One tube serves two duties on a deep-sea vehicle. Two of them are dry housings for electronics, under 25 MPa from outside. Two are oil reservoirs, nearly balanced with the sea, in which a rolling diaphragm made for a 222 mm bore runs.

Datum: either end face; the ends are alike and 440 mm apart. On a dry housing, each end takes a cap with a 225.9 mm spigot, 32 mm long. Its O-rings of 5 mm cord lie 10 and 22 mm in, on a groove floor of 218 mm, and want 20% squeeze. On a reservoir, the diaphragm's bead takes the place of the inner ring at one end. Four M8 screws on a 250 mm circle, the upper two 45° either side of the top, hold each cap, also on the reservoirs. They also carry the earth bond between cap and tube.

Two plastic cradles, centred 20 mm from the ends, will be bored to suit the outside. One M8 screw from above in each must keep the tube from turning. There is room for 300 mm outside diameter. Eight a year.

Thick 6061 tube, 273.05 mm outside and 222.25 mm inside, already has the bore that the diaphragm wants. Turning is then limited to facing the ends, opening the seal seats and rounding their inner edges, and anodising protects it. The M8 threads are masked and stay bare, so that the cap screws bond the tube.

The seats are 226 mm in diameter and 34 mm deep, just longer than the spigot. With the 218 mm groove floor they leave 4 mm for a 5 mm cord, which is the 20% squeeze. A 4 mm long taper from 229 mm leads the rings in without cutting them. At the seat's inner end a step of 1.9 mm leads down to the 222.25 mm bore, and in a reservoir the oil presses the diaphragm against its edge. A square edge could chafe through the diaphragm, so this one is rounded to a 1 mm radius, and polished before anodising. Both ends have it, so the tube fits either way round.

The dry housing sets the wall. At the 226 mm bore the hoop stress is 2 × 25 × 136.5² / (136.5² − 113²) = 160 MPa, against about 240 MPa yield.

Each end has four M8 threads, 18 mm deep, near the middle of the wall. The holes for the cradle screws are blind, 8.5 mm wide and 7.5 mm deep, so 16 mm of metal stays between them and the seal.

The part in FreeCAD (millimetres):

```python
"""Housing tube."""

import math
import FreeCAD as App
import Part
from FreeCAD import Vector

Y = Vector(0, 1, 0)
Z = Vector(0, 0, 1)
ORIGIN = Vector(0, 0, 0)


def circle_of(count, d, z=0, start=0):
    """Points evenly spaced on a pitch circle."""
    angles = [math.radians(start + 360 * k / count) for k in range(count)]
    return [Vector(d / 2 * math.cos(a), d / 2 * math.sin(a), z) for a in angles]


METRIC = {8: (1.25, 6.8)}
HOUSING_D, HOUSING_BORE, HOUSING_L, SEAL_BORE, SPIGOT = 273.05, 222.25, 440, 226, 32
CAP_CIRCLE = 250
CRADLE_T = 40
CRADLE_MIDDLES = (CRADLE_T / 2, HOUSING_L - CRADLE_T / 2)


def drilled(part, d, spots, way, depth):
    return part.cut([Part.makeCylinder(d / 2, depth, spot, way) for spot in spots])


def tapped(part, m, spots, way, depth):
    """Blind threads, with the tap drill two pitches deeper."""
    part = drilled(part, m, spots, way, depth)
    return drilled(part, METRIC[m][1], spots, way, depth + 2 * METRIC[m][0])


inner, seal, land = HOUSING_BORE / 2, SEAL_BORE / 2, SPIGOT + 2
outer = HOUSING_D / 2
edge = 1  # outside chamfers
r = 1  # polish the round edges: a diaphragm bears there
mid = r * (1 - math.sqrt(0.5))

walls = Part.makePolygon([Vector(x, 0, z) for x, z in (
    (inner + r, land), (seal, land), (seal, 4), (seal + 1.5, 0),
    (outer - edge, 0), (outer, edge), (outer, HOUSING_L - edge), (outer - edge, HOUSING_L),
    (seal + 1.5, HOUSING_L), (seal, HOUSING_L - 4), (seal, HOUSING_L - land), (inner + r, HOUSING_L - land))])
top_round = Part.Arc(Vector(inner + r, 0, HOUSING_L - land),
                     Vector(inner + mid, 0, HOUSING_L - land - mid),
                     Vector(inner, 0, HOUSING_L - land - r)).toShape()
bore = Part.LineSegment(Vector(inner, 0, HOUSING_L - land - r), Vector(inner, 0, land + r)).toShape()
bottom_round = Part.Arc(Vector(inner, 0, land + r),
                        Vector(inner + mid, 0, land + mid),
                        Vector(inner + r, 0, land)).toShape()
profile = Part.Face(Part.Wire(walls.Edges + [top_round, bore, bottom_round]))

tube = profile.revolve(ORIGIN, Z, 360)
tube = tapped(tube, 8, circle_of(4, CAP_CIRCLE, 0, 45), Z, 18)
tube = tapped(tube, 8, circle_of(4, CAP_CIRCLE, HOUSING_L, 45), -Z, 18)
tube = drilled(tube, 8.5, [Vector(0, HOUSING_D / 2, z) for z in CRADLE_MIDDLES], -Y, 7.5)  # screws keep it from turning

result = tube
Part.show(result)
```
